In each pole of a circuit breaker a steel link, 4.76 mm thick, pushes the moving contacts shut through a pivot on their glass-polyester carrier, and that pivot is to be designed, 30,000 a year. Measured from the link's middle, the carrier's two lugs reach from 3.5 to 10 mm on each side, all bores are 6 mm, and the surroundings leave 15 mm on each side; it is put in by hand and must not wander out as link and carrier swing. With the contacts closed it bears 342 N of contact force × 78 / 47 mm of lever = 570 N, and at a short-circuit peak of 121 kA an estimated 106 N·m / 47 mm = 2.3 kN, still to be tested.

A plain pin of 5.95 mm slips into the 6 mm bores by hand. It is 20 mm long, so it fills both lugs to their outer faces and spreads the load on the softer polyester: 2,300 N / (2 × 6.5 × 5.95 mm) = 30 MPa.

Something must keep it from wandering. Between link and lug there is 1.1 mm on each side, enough for a retaining clip 0.7 mm thick. Two grooves 0.8 mm wide, starting 2.6 mm from the middle, hold the clips there, on either side of the link, and nothing stands out beyond the lugs.

The grooves leave 5 mm of diameter, the weakest section. With half the load at the middle of a lug, 4.15 mm away, bending gives 1,150 N × 4.15 mm / 12.3 mm³ = 390 MPa. I therefore turn it from 16MnCr5 and case-harden it: a hard skin for the link to turn on, over a tough core. Chamfers of 0.3 mm lead it in.

CAD program (build123d, mm):

```python
"""Carrier pin. Slips in by hand. A clip on each side of the link, inside the fork, keeps it there."""

from build123d import *

def about(middle, width):
    return middle - width / 2, middle + width / 2


def sided(side, span):
    return side * span[0], side * span[1]


SIDES = (-1, 1)
LUG_X = (3.5, 10)
LINK_PIN_D, LINK_PINS = 5.95, {"Link pin": 13, "Carrier pin": 2 * LUG_X[1]}
LINK_GROOVE = 5
LINK_GROOVE_X = (2.6, 3.4)
EDGE_BREAK = 0.3


def barrel(d, zs, mode=Mode.ADD):
    """A length of one diameter on the z axis."""
    with Locations((0, 0, sum(zs) / 2)):
        Cylinder(d / 2, abs(zs[1] - zs[0]), mode=mode)


def groove(d, root, zs):
    with BuildSketch(mode=Mode.PRIVATE) as ring:
        Circle(d / 2 + 1)
        Circle(root / 2, mode=Mode.SUBTRACT)
    extrude(Plane.XY.offset(min(zs)) * ring.sketch, abs(zs[1] - zs[0]), mode=Mode.SUBTRACT)


def end_edges(part):
    ends = part.edges().group_by(Axis.Z)
    return ends[0] + ends[-1]


name = "Carrier pin"

with BuildPart() as pin:
    barrel(LINK_PIN_D, about(0, LINK_PINS[name]))
    chamfer(end_edges(pin), EDGE_BREAK)
    for side in SIDES:
        groove(LINK_PIN_D, LINK_GROOVE, sided(side, LINK_GROOVE_X))

result = pin.part
```
